Dealers want their own printed card on the front of the kiosk, with name and telephone number. Design the plate that covers it.

The card is 110 x 95 mm and lies against a flat painted steel door. The door has four screw holes, 2.3 mm, on a 124 x 84 mm rectangle. From the centre of that rectangle there is free space of 85 mm to either side and 55 mm up and down, before other fittings begin.

The card must stay readable and be changed with a screwdriver. The plate is wiped with household cleaner and gets the occasional knock from a bag. Number: 300 a year.

The card has to show through, so the plate is clear acrylic. It is laser cut from 3 mm sheet, which leaves clean edges and needs no tooling. The beam also leaves stress in the edges and round the holes, where a cleaner with alcohol or ammonia would craze the acrylic. So the cut plates are annealed for at least two hours at 80 °C and cooled slowly.

At 144 x 104 mm it covers the card with 4.5 mm to spare above and below and 17 mm at the sides. It sits 10 mm outside the screw rectangle all round, so the holes are not close to an edge where acrylic would crack. It also stays inside the free space.

Four 3.6 mm holes pass 2.9 mm tapping screws that bite in the door's 2.3 mm holes. The 0.7 mm of play keeps the screws from wedging the plate. Corners have a 2 mm radius, so that a cloth or sleeve does not catch. Taking out four screws frees the card.

CAD program (build123d, mm):

```python
"""Nameplate, seen from the front, y up. The centre of the screw rectangle lies at x = 679, y = 1640; the plate's back is at z = 0."""

import math
from build123d import *

PITCH = {2.5: 0.45, 3: 0.5, 4: 0.7, 5: 0.8, 6: 1, 8: 1.25}
CLEAR = {2.5: 2.9, 3: 3.4, 4: 4.5, 5: 5.5, 6: 6.6, 8: 9}
POINT = 0.3  # height of a drill's point, in diameters
NAMEPLATE = (607, 1588, 751, 1692)
FRAME_THREAD = 9.5


def closed(edges):
    face = Face(Wire(edges))
    return face if face.normal_at().Z > 0 else -face


def outline(corners):
    """A face through corners (x, y) or (x, y, radius)."""
    count, spots = len(corners), [Vector(c[0], c[1]) for c in corners]
    sides = [spots[(k + 1) % count] - spots[k] for k in range(count)]
    halves = [math.radians(sides[k - 1].get_angle(sides[k])) / 2 for k in range(count)]
    wanted = [(c[2] if len(c) > 2 else 0) * math.tan(h) for c, h in zip(corners, halves)]
    room = lambda side, other: max(sides[side].length - wanted[other], sides[side].length / 2)
    cuts = [min(wanted[k], room(k - 1, k - 1), room(k, (k + 1) % count)) for k in range(count)]
    edges = []
    for k, spot in enumerate(spots):
        before, after = sides[k - 1].normalized(), sides[k].normalized()
        leave, arrive = spot + after * cuts[k], spots[(k + 1) % count] - after * cuts[(k + 1) % count]
        if cuts[k] > 1e-6:
            edges.append(Edge.make_tangent_arc(spot - before * cuts[k], before, leave))
        if (arrive - leave).length > 1e-6:
            edges.append(Edge.make_line(leave, arrive))
    return closed(edges)


def panel(x0, y0, x1, y1, r=0, grow=0):
    return outline([(x0 - grow, y0 - grow, r), (x1 + grow, y0 - grow, r), (x1 + grow, y1 + grow, r), (x0 - grow, y1 + grow, r)])


def disc(d, x=0, y=0):
    return Face(Wire.make_circle(d / 2, Plane((x, y, 0))))


FLIP = Rot(180, 0, 0)


def on(base, points, z=0, flip=False):
    """Places at these points of a plane or place; flipped ones face the other way."""
    base = base.location if isinstance(base, Plane) else base
    return [base * Pos(p[0], p[1], z) * (FLIP if flip else Location()) for p in points]


def grid(w, h, x=0, y=0):
    return [(x + i * w / 2, y + k * h / 2) for i in (-1, 1) for k in (-1, 1)]


def middle(box):
    return (box[0] + box[2]) / 2, (box[1] + box[3]) / 2


def boss(sketch, amount, plane=Plane.XY, taper=0):
    extrude(plane * sketch, amount, dir=plane.z_dir, taper=taper)


def pocket(sketches, amount, plane=Plane.XY):
    extrude([plane * s for s in (sketches if isinstance(sketches, list) else [sketches])], amount, dir=plane.z_dir, mode=Mode.SUBTRACT)


def turned(profile, plane=Plane.XY, mode=Mode.ADD):
    """Revolves corners (r, z) about the plane's normal."""
    revolve(Plane(plane.origin, plane.x_dir, -plane.y_dir) * outline(profile), Axis(plane.origin, plane.z_dir), mode=mode)


def tapped(places, d, depth):
    """Blind tapped holes, with the tap drill's run-out and point."""
    core, floor = (d - PITCH[d]) / 2, depth + 2 * PITCH[d]
    for place in places:
        turned([(0, 0), (d / 2, 0), (d / 2, -depth), (core, -depth), (core, -floor), (0, -floor - 2 * core * POINT)], Plane(place), Mode.SUBTRACT)


NAMEPLATE_FIX = grid(124, 84, *middle(NAMEPLATE))
face = panel(*NAMEPLATE, 2)
thickness = 3
fixings = ()
depth = FRAME_THREAD
openings = [disc(3.6, *p) for p in NAMEPLATE_FIX]
through = ()

with BuildPart() as piece:
    boss(face, thickness)
    if openings or through:
        pocket([*openings, *(disc(CLEAR[4], *p) for p in through)], thickness)
    tapped(on(Plane.XY, fixings, flip=True), 4, depth)

result = piece.part
```
